Each light stand has three legs like the one wanted here, so 30,000 are made a year. Distances are along the leg from its upper pivot.

- Upper pivot: an M5 screw in a fork 21.15 mm wide. A 1 mm bush fits on each side, with a 7.05 mm neck that presses into the leg. With the leg folded, a bolt crosses above the pivot, its underside 7.7 mm away.
- Brace pivot: an M4 screw at 400 mm, parallel to the first. The washers of the two braces are 20 mm apart at most.
- When folded, the lower end must rest against a flat that runs from 690 to 701 mm.
- A soft foot plugs into the lower end.
- Open, the leg leans 48 degrees from vertical. The floor pushes up with 31 N, 216 mm further out than the brace pivot.
- Black, light, catalogue stock.

The floor's push bends the leg most at the brace pivot: 31 N x 216 mm = 6.7 N m. Drawn 6061-T6 tube, 19.05 x 0.9 mm, has a section modulus of 222 mm³, so the stress is 30 MPa. The pivot hole runs sideways through the neutral axis and costs little strength.

The tube's diameter also leaves 1.05 mm on each side in the fork, enough for the bushes.

It is 700 mm long. The upper end stands 7 mm past its pivot, which clears the crossing bolt by 0.7 mm and leaves 3.5 mm of metal beyond the hole. The lower end lies at 693 mm, on the flat that it rests against.

The upper hole is 7 mm through both walls, to grip the bushes' necks. The brace hole is 4.1 mm. Both are drilled in one jig, so that they are parallel, and the tube is then anodised black.

The model, in CadQuery:

```python
"""Leg. Its upper end is at z = 0, its upper pivot at z = 7 and its lower end at z = 700."""

import cadquery as cq

LEG_D = 19.05
LEG_L = 700
LEG_WALL = 0.9
PIVOT_HOLE = {4: 4.1, 5: 5.1}
LEG_END, LEG_TO_BRACE = 7, 400
BUSH_HOLE = 7
LEG_HOLES = [(BUSH_HOLE, LEG_END), (PIVOT_HOLE[4], LEG_END + LEG_TO_BRACE)]

d = LEG_D
wall = LEG_WALL
length = LEG_L
holes = LEG_HOLES

piece = cq.Workplane("XY").circle(d / 2).circle(d / 2 - wall).extrude(length)
for hole, z in holes:
    piece = piece.cut(
        cq.Workplane("XZ").center(0, z).circle(hole / 2).extrude(d, both=True)
    )

result = piece
```
